This piece carries a 5 kg robot arm on a machine table and lets its supply cable in. Heights are from the table, angles from +x.
- Table: four M8 bolts on Ø132 at 45°, 135°, 225° and 315°; two Ø8 dowels on Ø132 at 0° and 180°.
- Arm: a fixed flange enters from above, Ø99.96, narrowing to Ø98.96 in its last 3.6 mm, where a 1 mm O-ring seals it, and seats 11.5 mm below the mouth. A Ø3 pin stands 4 mm out of its end on Ø92 at 0°. Eighteen radial M3 countersunk screws, the first at 10°, hold it 6 mm below the mouth; a 1 mm rubber band with a bead covers them, flush with Ø110.
- The mouth is at most 70 mm high, the foot at most Ø170.
- Supply socket at 90°: M20×1.5 thread, Ø24 collar, 12 mm deep behind the collar.
- A Ø118 × 2 plate, with four M3 button screws on Ø107 from 22.5°, closes the underside.
- An M4 earth screw inside, an M8 bonding point outside.
- Load: 200 N m tilting and 200 N m turning.
- 500 a year, splashes.

The shape is round but for its holes and pockets, so I turn it from 6061-T6 bar; 500 a year don't call for a casting. It is painted, with the seats masked.

The rim is Ø150 and 14 mm thick, which leaves room for Ø14 pockets round the bolt heads. At 200 N m the worst bolt sees 2 × 200 / (4 × 0.066) = 1.5 kN. From the rim a hollow curve of 46 mm radius narrows to Ø110 at the arm.

Inside, a Ø98 room takes socket and cable. A ledge 8.5 mm thick, with a Ø60 way through, carries the flange and the earth screw. The wall is 6.7 mm just under that ledge. The supply socket screws into a flat seat, where 5.5 mm of wall is left for its thread.

The mouth lies 63 mm high, which leaves the supply socket's seat clear of both rim and band. The underside is recessed 4.5 mm, so plate and screw heads stay off the table.

The model, in CadQuery:

```python
"""Foot."""

import math
import cadquery as cq

FOOT_H = 63
EDGE, LEAD_IN = 0.3, 0.5
PITCH = {2: 0.4, 2.5: 0.45, 3: 0.5, 4: 0.7, 6: 1, 8: 1.25}
CLEARANCE = {2: 2.4, 2.5: 2.9, 3: 3.4, 4: 4.5, 6: 6.6, 8: 9}
NOSE_STEP, NOSE_L, NOSE_RAMP = 0.5, 3.5, 0.85  # the O-ring sits on a smaller nose, and passes the screw holes unsqueezed
FACE_HOLE_PLAY = 0.6  # with holes and seating faces of both pieces at their limits, the draw is 0.01 to 0.29
BEAD_W, BEAD_DEEP = 0.7, 0.6  # holds each sealing band
PIN_D = 3
PIN_L = 8


class LARGE:
    """Sizes of the arm's large joints, one of which stands on the foot."""

    branch_d = 110
    band_w, band_t = 10.5, 1  # wide enough to cover the screw heads under it on every face
    # Everything below lies inside
    spigot_d, socket_deep, pin_pcd = 100, 11.5, 92
    face_screws, face_screw, face_screw_at = 18, (3, 10), 6


FOOT_D, FOOT_RIM, FOOT_RIM_R, FLARE_D, FLARE_TOP, FLARE_R = 150, 14, 1.2, 147, 50, 46
BOLT_PCD, BOLT_ANGLES, BOLT_POCKET = 132, (45, 135, 225, 315), 14  # four M8 on 132
FOOT_DOWEL = 8
BOND_Z = 7.5  # tapped bonding point in the rim
FOOT_ROOM_D, FOOT_LEDGE_D, FOOT_LEDGE_Z = 98, 60, 43
FLOOR_D = 118
FLOOR_SUNK = 4.5
FLOOR_PCD = 107
FLOOR_SCREW = (3, 8)
INLET_Z, INLET_Y, INLET_THREAD, INLET_SEAT = 31, 54.5, (20, 1.5), 27  # supply socket at the back
EARTH_X = 38
EARTH_SCREW = (4, 8)


def polar(r, angle, z=0):
    return cq.Vector(r * math.cos(math.radians(angle)), r * math.sin(math.radians(angle)), z)


def spaced(count, first=0):
    return [first + k * 360 / count for k in range(count)]


def round_about(d, z, angles):
    """Places on a cylinder, looking outward."""
    return [cq.Location(cq.Plane(polar(d / 2, a, z), (0, 0, 1), polar(1, a))) for a in angles]


def tapped(places, m, deep):
    """Blind tapped holes; the normal of the places looks into the work."""
    pitch = PITCH[m]
    core = places.circle((m - pitch) / 2).extrude(deep + 3 * pitch)
    return core.union(places.circle(m / 2).extrude(deep))


def foot_profile():
    j, floor = LARGE, FOOT_H - LARGE.socket_deep
    rim, branch, seat = FOOT_D / 2, j.branch_d / 2, j.branch_d / 2 - j.band_t
    recess, room, ledge = (FLOOR_D + 1) / 2, FOOT_ROOM_D / 2, FOOT_LEDGE_D / 2
    spigot, nose = j.spigot_d / 2, j.spigot_d / 2 - NOSE_STEP
    band_z = FOOT_H - j.band_w
    step_z = floor + NOSE_L
    return (
        cq.Workplane("YZ")
        .moveTo(rim - FOOT_RIM_R, 0)
        .radiusArc((rim, FOOT_RIM_R), -FOOT_RIM_R)
        .lineTo(rim, FOOT_RIM - FOOT_RIM_R)
        .radiusArc((rim - FOOT_RIM_R, FOOT_RIM), -FOOT_RIM_R)
        .lineTo(FLARE_D / 2, FOOT_RIM)
        .radiusArc((branch, FLARE_TOP), FLARE_R)
        .lineTo(branch, band_z)
        # Bead groove at the foot of the band's seat
        .lineTo(seat - BEAD_DEEP, band_z)
        .lineTo(seat - BEAD_DEEP, band_z + BEAD_W)
        .lineTo(seat, band_z + BEAD_W)
        .lineTo(seat, FOOT_H)
        # From the mouth inward: the pilot, a ramp, and the bore in which the O-ring seals
        .lineTo(spigot + LEAD_IN, FOOT_H)
        .lineTo(spigot, FOOT_H - LEAD_IN)
        .lineTo(spigot, step_z)
        .lineTo(nose, step_z - NOSE_RAMP)
        .lineTo(nose, floor)
        .lineTo(ledge + LEAD_IN, floor)
        .lineTo(ledge, floor - LEAD_IN)
        .lineTo(ledge, FOOT_LEDGE_Z + LEAD_IN)
        .lineTo(ledge + LEAD_IN, FOOT_LEDGE_Z)
        .lineTo(room, FOOT_LEDGE_Z)
        .lineTo(room, FLOOR_SUNK + LEAD_IN)
        .lineTo(room + LEAD_IN, FLOOR_SUNK)
        .lineTo(recess, FLOOR_SUNK)
        .lineTo(recess, EDGE)
        .lineTo(recess + EDGE, 0)
        .close()
    )


INLET = cq.Plane(origin=(0, INLET_Y, INLET_Z), xDir=(1, 0, 0), normal=(0, 1, 0))

foot = foot_profile().revolve(360, (0, 0, 0), (0, 1, 0))

pockets = (
    cq.Workplane("XY", origin=(0, 0, FOOT_RIM))
    .polarArray(BOLT_PCD / 2, BOLT_ANGLES[0], 360, len(BOLT_ANGLES))
    .circle(BOLT_POCKET / 2)
    .extrude(FLARE_TOP)
)
inlet_seat = cq.Workplane(INLET).circle(INLET_SEAT / 2).extrude(FOOT_D)
foot = foot.cut(pockets).cut(inlet_seat)

flare = foot.faces("%TORUS").sort(lambda f: f.Area())[-1]
foot = flare.edges("not %CIRCLE").chamfer(EDGE)  # the mouths of the bolt pockets and of the socket's seat

# Underside
bolt_holes = (
    cq.Workplane("XY")
    .polarArray(BOLT_PCD / 2, BOLT_ANGLES[0], 360, len(BOLT_ANGLES))
    .circle(CLEARANCE[8] / 2)
    .extrude(FOOT_RIM + 1)
)
dowel_holes = cq.Workplane("XY").polarArray(BOLT_PCD / 2, 0, 360, 2).circle(FOOT_DOWEL / 2).extrude(8)
floor_screws = tapped(
    cq.Workplane("XY", origin=(0, 0, FLOOR_SUNK)).polarArray(FLOOR_PCD / 2, 22.5, 360, 4), FLOOR_SCREW[0], 7
)
foot = foot.cut(bolt_holes).cut(dowel_holes).cut(floor_screws)

# Earth screw and bonding point
earth_screw = (
    cq.Workplane("XY", origin=(EARTH_X, 0, FOOT_LEDGE_Z))
    .circle(EARTH_SCREW[0] / 2)
    .extrude(FOOT_H - LARGE.socket_deep - FOOT_LEDGE_Z)
)
bonding_point = tapped(cq.Workplane("ZX", origin=(0, -FOOT_D / 2 - 1, BOND_Z)), 8, 8 + 1)
foot = foot.cut(earth_screw).cut(bonding_point)

# Supply socket
foot = foot.cut(cq.Workplane(INLET).circle(INLET_THREAD[0] / 2).extrude(-8))

# Pin hole
pin_hole = (
    cq.Workplane("XY", origin=(LARGE.pin_pcd / 2, 0, FOOT_H - LARGE.socket_deep))
    .circle((PIN_D + 0.2) / 2)
    .extrude(-(PIN_L / 2 + 1))
)
foot = foot.cut(pin_hole)

# Face screws
band_seat = LARGE.branch_d - 2 * LARGE.band_t
m = LARGE.face_screw[0]
screw_angles = spaced(LARGE.face_screws, 180 / LARGE.face_screws)
foot = (
    foot.copyWorkplane(cq.Workplane("XY"))
    .pushPoints(round_about(band_seat + 2 * 0.1, FOOT_H - LARGE.face_screw_at, screw_angles))
    .cskHole(m + FACE_HOLE_PLAY, 2.24 * m + 0.2 + 2 * 0.1, 90, (band_seat - LARGE.spigot_d) / 2 + 1 + 0.1)
)

result = foot
```
